Eight of these carry the guide rollers of a two-stage lifting mast, 2,400 a year. Each is welded to a steel wall at least 15 mm thick with a 20 hole through it. It holds a roller of 35 bore and 22 width, kept on by a 35 circlip, and the roller pushes sideways on it with up to 14 kN. The next mast section slides past, its face 35 from the mounting face. A bronze pad, 24 in diameter and 12 long, must bear on that face from the middle of the roller, and a fitter must be able to reset it as it wears, from the back of the wall, with the mast assembled.

Roller, circlip and pad share one axis, so everything fits into one turned piece of S355, which welds well.

A 19.9 spigot, 10 long, locates it in the wall. A 44 collar, 5 thick, gives the weld its length and the roller its shoulder. The load acts 11 from that shoulder, so the 35 seat sees 154 Nm, about 37 MPa with the bore taken off.

The seat is 26 long: 22 for the roller, then the circlip groove and its edge. The stub ends 31 from the wall, 4 short of the sliding face. Its end is bored 24 wide and 11 deep for the pad, which leaves 4.5 of wall under the groove.

An M10 thread runs through the middle. A set screw in it pushes the pad forward, and a key reaches it through the hole in the wall, so the mast stays together.

The model, in CadQuery:

```python
"""Roller stub.

z runs from the spigot's end, inside the wall, toward the sliding face; the mounting face is at z = 10.
"""

import cadquery as cq

LEAD_IN = 0.5

spigot = cq.Workplane("XY").circle(19.9 / 2).extrude(10).faces("<Z").edges().chamfer(LEAD_IN)
flange = cq.Workplane("XY", origin=(0, 0, 10)).circle(44 / 2).extrude(5).edges("%CIRCLE").chamfer(LEAD_IN)
seat = cq.Workplane("XY", origin=(0, 0, 15)).circle(35.02 / 2).extrude(26)
groove = cq.Workplane("XY", origin=(0, 0, 37)).circle(44 / 2).circle(33 / 2).extrude(1.6)

stub = (
    spigot.union(flange)
    .union(seat)
    .faces(">Z")
    .workplane(origin=(0, 0, 41))
    .cboreHole(10, 24, 11)
    .faces(">Z")
    .edges()
    .chamfer(LEAD_IN)
    .cut(groove)
)

result = stub
```
